- Purpose: brace a mower's upright track plate against a sideways blow on its front wheel.
- Datum: the middle of an outrigger tube, 30 wide and 50 high with 3 mm corners, which runs 95 mm outward from the frame rail. The 6 mm track plate stands on its outer end, its inner face 41.5 mm outward of the datum.
- Load: 600 N sideways at an axle 135 mm below and 230 mm ahead of the datum.
- Keep clear: a 120 mm wheel turns on an axis 61 mm ahead and 135 mm below. Its nearest disc ends 14 mm short of the plate's inner face.
- A driver for a pivot screw, 16 mm across, must pass parallel to the outrigger, straight below its centreline and 46 mm down.
- Mud and water. 600 needed a year.

The blow tips the plate about a fore-and-aft line through the datum with 600 × 0.135 = 81 N m. A flat triangle in 4 mm S235 takes that along its own plane: its 96 mm high outer edge has a section modulus of about 6,100 mm³, so the stress is some 13 MPa. The blow also turns the plate about an upright line, with 600 × 0.230 = 138 N m. That works across the gusset, which is no help there: the track plate takes it in bending, held by this outrigger and another 295 mm behind it.

It laps the outrigger's front wall and is welded there and to the plate. On that face it lies 15 mm ahead of the centreline, so the driver passes behind it. The upper edge stops 11 mm above the datum, on the flat of the tube's wall. The foot reaches 85 mm down the plate, and the sloping edge passes about 15 mm above the wheel disc. The inner end starts 6 mm from the rail, clear of the outrigger's own weld. Laser cutting gives the outline without a tool.

The model, in build123d:

```python
"""Outrigger gusset. Laps the front outrigger and props the track plate against a side blow on the front wheel.
x runs outward and y up from the outrigger's middle; z = 0 lies on the tube's front wall, 15 mm ahead of that middle.
Drawn for the left side; the right one is the same piece turned over."""

from build123d import *

PLATE = 6  # the track plate's thickness
TRACK_X = 365
TUBE = 30
TUBE_R = 3
FRAME_X = 273
OUTRIGGER_L = TRACK_X + PLATE / 2 - FRAME_X
GUSSET_T, GUSSET_DROP = 4, 85


def outline(points, radius=0):
    """A polygon, with one corner radius, or with a radius as the third value of a point."""
    with BuildSketch(mode=Mode.PRIVATE) as shape:
        corners = [tuple(p)[:2] for p in points]
        turning = sum(a[0] * b[1] - a[1] * b[0] for a, b in zip(corners, corners[1:] + corners[:1]))
        Polygon(*corners[:: 1 if turning > 0 else -1], align=None)
        for p in points:
            if r := (p[2] if len(p) > 2 else radius):
                fillet(shape.vertices().sort_by_distance((p[0], p[1], 0))[0], r)
    return shape.sketch


start, end, edge = 6 - OUTRIGGER_L / 2, OUTRIGGER_L / 2 - PLATE, TUBE / 2 - TUBE_R - 1
with BuildPart() as gusset:
    extrude(outline([(start, edge, 3), (end, edge), (end, -GUSSET_DROP), (end - 8, -GUSSET_DROP, 6), (start, -edge, 6)]), GUSSET_T)

result = gusset.part
```
